- Breaks 100 A in a 12 kV fuse switch. Latched in an arc chute while the fuse holder swings away, it winds a spring, slips free and snaps out.
- Datum: its 10 mm pivot, fuse closed. x points toward the holder's hinge, y outward.
- Chute: 4 mm slot in the blade's plane. The side facing the pivot is closed up to (−34, 48) and open above.
- Latch: two tabs with catching edges at y = 35, x −142 to −132. At rest the blade lies 3 mm behind them.
- Contacts: at (−127.5, 33). They must still touch when the tabs let go.
- Holder: swings clockwise about (288, −20). Release is due at 18°, with the blade turned 40° on its pivot.
- Pivot: a yoke below and a 20 mm spring washer above press the blade's faces.
- Stop at (4.8, 22) on the +x edge; spring hook on the −x edge, 33 mm from the pivot.
- Spring torque: 0.37 N·m at rest, 0.74 at release.
- Outdoors, −40 to +40 °C; 20,000 a year.

Because the chute is closed on the side facing the pivot, the blade has to reach over that rim and back down to the tabs. It is therefore a flat hook: 110 mm out from the pivot, a wide bend, then about 174 mm down into the slot.

It is stamped from 2 mm phosphor bronze, which leaves 1 mm on each side in the slot. Bronze is springy enough for repeated snapping and conducts the brief current: 17 × 2 = 34 mm², or 2.9 A/mm². Silver covers the contact and pivot faces.

The end sets the moment of release. At 18° of swing its outer corner reaches the end of the tabs and slips off. The pull there is only 0.74/0.153 = 4.8 N. The end is cut on a slant, with the inner edge about 9 mm longer, so metal still lies under the contacts at that moment and the arc starts there, away from the latch.

A 20 mm hub gives the washer its full seat, and the 10.2 mm hole lets the blade turn freely.

The model, in CadQuery:

```python
"""Blade."""

from math import cos, radians, sin
import cadquery as cq

BLADE_T, BLADE_W, BLADE_R, BLADE_HUB, BLADE_LEAN, BLADE_KNEE = 2, 17, 34, 10, 100, 110
BLADE_REACH, BLADE_WAY, TIP_WAY = 174, 218, 280  # the leg inside the chute; its end is cut back, so that it clears the tabs before the contacts
PIVOT_D = 10
PLAY = 0.2


def polar(r, angle, start=(0, 0)):
    return start[0] + r * cos(radians(angle)), start[1] + r * sin(radians(angle))


knee = polar(BLADE_KNEE, BLADE_LEAN)
corner = polar(BLADE_W / 2, BLADE_WAY - 90, polar(BLADE_REACH, BLADE_WAY, knee))
tip = polar(BLADE_W / sin(radians(TIP_WAY - BLADE_WAY)), TIP_WAY, corner)

# the two sides of the strip meet on the bisector of the knee
miter = BLADE_W / 2 / cos(radians((BLADE_WAY - BLADE_LEAN) / 2))
bisector = (BLADE_LEAN + BLADE_WAY) / 2 + 90
inside = polar(miter, bisector, knee)
outside = polar(-miter, bisector, knee)

blade = (
    cq.Workplane("XY")
    .polyline([
        polar(BLADE_W / 2, BLADE_LEAN + 90),
        inside,
        tip,
        corner,
        outside,
        polar(BLADE_W / 2, BLADE_LEAN - 90),
    ])
    .close()
    .extrude(BLADE_T / 2, both=True)
)
for point, radius in (
    (inside, BLADE_R - BLADE_W / 2),
    (outside, BLADE_R + BLADE_W / 2),
    (corner, 1),
    (tip, 4),
):
    blade = blade.edges("|Z").edges(cq.selectors.NearestToPointSelector((*point, 0))).fillet(radius)

hub = cq.Workplane("XY").circle(BLADE_HUB).extrude(BLADE_T / 2, both=True)
pivot = cq.Workplane("XY").circle((PIVOT_D + PLAY) / 2).extrude(BLADE_T, both=True)

result = blade.union(hub).cut(pivot)
```
